This piece hangs a gear motor under the steel deck of a small indoor robot. One design should serve left and right; the motor points forward on both sides. Datum: the deck's underside, its side edge and the axle line.

- The deck has two 3 mm pegs, 0.7 mm high, 11 mm in from the edge and 22 mm each side of the axle line. The joint there is spot welded.
- The motor shaft is 23.8 mm below the deck. The gearbox bears on the bracket's inner face, with two M3 bolts 20.5 mm ahead of the shaft, 17.5 mm apart, and a 4 mm peg 11 mm ahead.
- The shaft projects 9 mm from the gearbox and the wheel hub needs 7 mm of it.
- The wheel's middle is 8 mm outside the deck edge and carries 16 N upward.
- The floor is 58.8 mm below the deck.

Quantity: 4,000 a year.

An L in 1.21 mm steel DC01, laser cut and folded once, gives a flat motor face and a weldable flange. The 1.21 mm web leaves 0.8 mm between it and a hub that grips 7 mm of shaft.

The 14 mm flange has two 3.2 mm holes for the deck's pegs, so they set the axle's direction. The web is 62 mm long and ends 16 mm above the floor, with R8 corners.

Four 3.4 mm bolt holes lie symmetrically about the shaft, so the same piece turns round for the other side. Eight 4.5 mm peg holes circle the 13.75 mm bore; each side uses one.

The wheel load acts 8.6 mm from the web's middle: 16 × 8.6 = 138 N mm. Across the bore and two peg holes, 39 mm of steel remains, so bending stress is about 14 MPa.

The model, in OpenSCAD:

```openscad
// Motor bracket. Origin on the outer face, level with the deck's underside; the holes are symmetric, so one piece serves both sides.

$fn = 96;
eps = 0.01;

SHEET = 1.21;  // 18 gauge
BEND_R = 1.2;
WELD_FLANGE = 14;
DECK_TOP = 60;
DECK_UNDER = DECK_TOP - SHEET;
PILOT_HOLE = 3.2;
PILOT_IN = 11;
SIDE_PILOTS = [-22, 22];
M3_CLEAR = 3.4;
BRACKET_L = 62;
BRACKET_LOW = 16;  // above the floor
BRACKET_CORNER = 8;
BRACKET_BORE = 13.75;  // also takes a nut-mounted gear motor
PEG_HOLE = 4.5;
PEG_HOLES = 8;
TYRE_D = 70;
AXLE_Z = TYRE_D / 2;
BOLT_X = 20.5;
BOLT_SPAN = 17.5;
PEG_X = 11;

high = DECK_UNDER - BRACKET_LOW;

// Quarter arc about the bend's centre, from angle a0 to a1
function bend(r, a0, a1, n = 24) = [
    for (i = [0 : n])
        let (a = a0 + (a1 - a0) * i / n)
            [r * cos(a) - SHEET - BEND_R, r * sin(a) - SHEET - BEND_R]
];

// Bent sheet, seen from the side
module section() {
    polygon(concat(
        [[0, -high]],
        bend(BEND_R + SHEET, 0, 90),
        [[-WELD_FLANGE, 0], [-WELD_FLANGE, -SHEET]],
        bend(BEND_R, 90, 0),
        [[-SHEET, -high]]
    ));
}

// Outline with rounded lower corners, seen along the axle
module outline() {
    hull() {
        for (side = [-1, 1])
            translate([side * (BRACKET_L / 2 - BRACKET_CORNER), BRACKET_CORNER - high])
                circle(BRACKET_CORNER);
        translate([-BRACKET_L / 2, -SHEET])
            square([BRACKET_L, SHEET + eps]);
    }
}

module motor_holes() {
    circle(d = BRACKET_BORE);
    for (i = [0 : PEG_HOLES - 1])
        rotate(i * 360 / PEG_HOLES)
            translate([PEG_X, 0])
                circle(d = PEG_HOLE);
    for (x = [-BOLT_X, BOLT_X], y = [-BOLT_SPAN / 2, BOLT_SPAN / 2])
        translate([x, y])
            circle(d = M3_CLEAR);
}

module bracket() {
    difference() {
        intersection() {
            rotate([90, 0, 0])
                linear_extrude(BRACKET_L + 2 * eps, center = true)
                    section();
            translate([-WELD_FLANGE - eps, 0, 0])
                rotate([90, 0, 90])
                    linear_extrude(WELD_FLANGE + 2 * eps)
                        difference() {
                            outline();
                            translate([0, AXLE_Z - DECK_UNDER])
                                motor_holes();
                        }
        }
        for (y = SIDE_PILOTS)
            translate([-PILOT_IN, y, -SHEET - eps])
                cylinder(d = PILOT_HOLE, h = SHEET + 2 * eps);
    }
}

bracket();
```
